- Side plate of a humanoid robot's pelvis: it holds one hip drive and joins three crossmembers.
- Datum: centre of the drive's output face; x outward, y backward, z up.
- Drive: a 112 mm barrel lies inboard with its shoulder at x = -9. A 92 mm spigot runs from there to x = -1. Six M5 screws come from inboard on a 102 mm circle, one pair at z = 0.
- Crossmembers end at x = -9. The top one carries the torso; it has M5 threads at y ±18, z 62 and hardened 5 mm dowels, standing out 7 mm, at y ±9, z 62. Front and rear ones, at y ±62, only tie the two hips' plates together; they have M5 threads at z ±12 and a dowel at z 0.
- The leg turns from x = 0 outward.
- Peak load 330 N m about x, either way; 230 N m about y when the leg swings sideways.
- One part must suit both hips, turned half round z.
- Dry indoor use; 100 a year.

Drive and crossmembers all seat at x = -9, so one flat plate can carry them. I make it 8 mm thick, to x = -1, which leaves 1 mm to the turning leg.

It is 7075-T6, milled from plate on both sides. The outline is a belt round the 112 mm barrel and six 8 mm corner radii at the crossmember screws. The 92 mm bore centres the drive, whose six screws thread into the plate. At 330 N m each carries 330/(6 × 0.051) = 1.1 kN.

When both legs push the same way, the front and rear crossmembers only turn along with the plates, so the top one takes all 330 N m. Its two dowels, 18 mm apart, carry 330/0.018 = 18.3 kN each, with the screws' friction left out. On 6.5 mm of dowel, less its chamfer, that presses the plate with 560 MPa, where 7075-T6 gives way at about 670; the dowel sees 930 MPa of shear, where hardened steel bears about 1050. Both hold at the peak, but with only about a tenth to spare in the dowels. 230 N m about y pulls the top two screws with 1.9 kN each. All six crossmember screws have their heads sunk 5 mm, flush with the outer face, with 3 mm left beneath. The four dowel holes are reamed 0.02 mm over size so the plate slips on. The hole pattern is symmetrical front to back, so the same plate fits left and right.

CAD program (CadQuery, mm):

```python
"""Hip mount."""

import math
import cadquery as cq

CLEARANCE = {2: 2.4, 3: 3.4, 4: 4.5, 5: 5.5, 6: 6.6, 8: 8.4}
COUNTERBORE = {3: 6.4, 4: 7.6, 5: 9.5, 6: 11, 8: 15}
LEAD_IN = 0.3
DOWEL_SLIP = 0.02
NOSE = 1
RING = 8
BOLTS = 6
RING_BACK = NOSE + RING
LARGE = dict(od=112, circle=102, screw=5, spigot=92)
BEAM_AT = 62
MOUNT_SCREWS = [(BEAM_AT, -12), (BEAM_AT, 12), (18, BEAM_AT), (-18, BEAM_AT), (-BEAM_AT, 12), (-BEAM_AT, -12)]
MOUNT_DOWEL = 5
TIE_DOWELS = [(BEAM_AT, 0), (-BEAM_AT, 0)]
BRIDGE_DOWELS = [(s * 9, BEAM_AT) for s in (-1, 1)]


def belt(workplane, wheels):
    """The outline of a belt laid anticlockwise round circles (u, v, r); a negative r is a hollow, 0 a corner."""
    runs = []
    for (u, v, r), (p, q, s) in zip(wheels, wheels[1:] + wheels[:1]):
        way = math.atan2(q - v, p - u) - math.asin((s - r) / math.hypot(p - u, q - v))
        out_u, out_v = math.sin(way), -math.cos(way)
        runs.append(((u + out_u * r, v + out_v * r), (p + out_u * s, q + out_v * s)))
    outline = workplane.moveTo(*runs[0][0])
    for (_, b), (c, _) in zip(runs, runs[1:] + runs[:1]):
        outline = outline.lineTo(*b)
        if math.dist(b, c) > 1e-6:
            outline = outline.tangentArcPoint(c, relative=False)
    return outline.close()


mount = belt(
    cq.Workplane("YZ", origin=(-RING_BACK, 0, 0)),
    [(0, 0, LARGE["od"] / 2), *((y, z, 8) for y, z in MOUNT_SCREWS)],
).extrude(RING)

# Where a link holds a module by its nose.
mount = (
    mount.faces(">X").workplane(origin=(0, 0, 0))
    .hole(LARGE["spigot"])
    .faces("<X").edges(cq.selectors.RadiusNthSelector(1))
    .chamfer(LEAD_IN)
)
mount = (
    mount.faces(">X").workplane(origin=(0, 0, 0))
    .polarArray(LARGE["circle"] / 2, 0, 360, BOLTS)
    .hole(LARGE["screw"])
)

# Screw holes from the mating face outward; the heads bear at seat.
seat = 3
mount = (
    mount.faces(">X").workplane(origin=(0, 0, 0))
    .pushPoints(MOUNT_SCREWS)
    .cboreHole(CLEARANCE[5], COUNTERBORE[5], RING - seat)
)
mount = (
    mount.faces(">X").workplane(origin=(0, 0, 0))
    .pushPoints(TIE_DOWELS + BRIDGE_DOWELS)
    .hole(MOUNT_DOWEL + DOWEL_SLIP)
)

result = mount
```
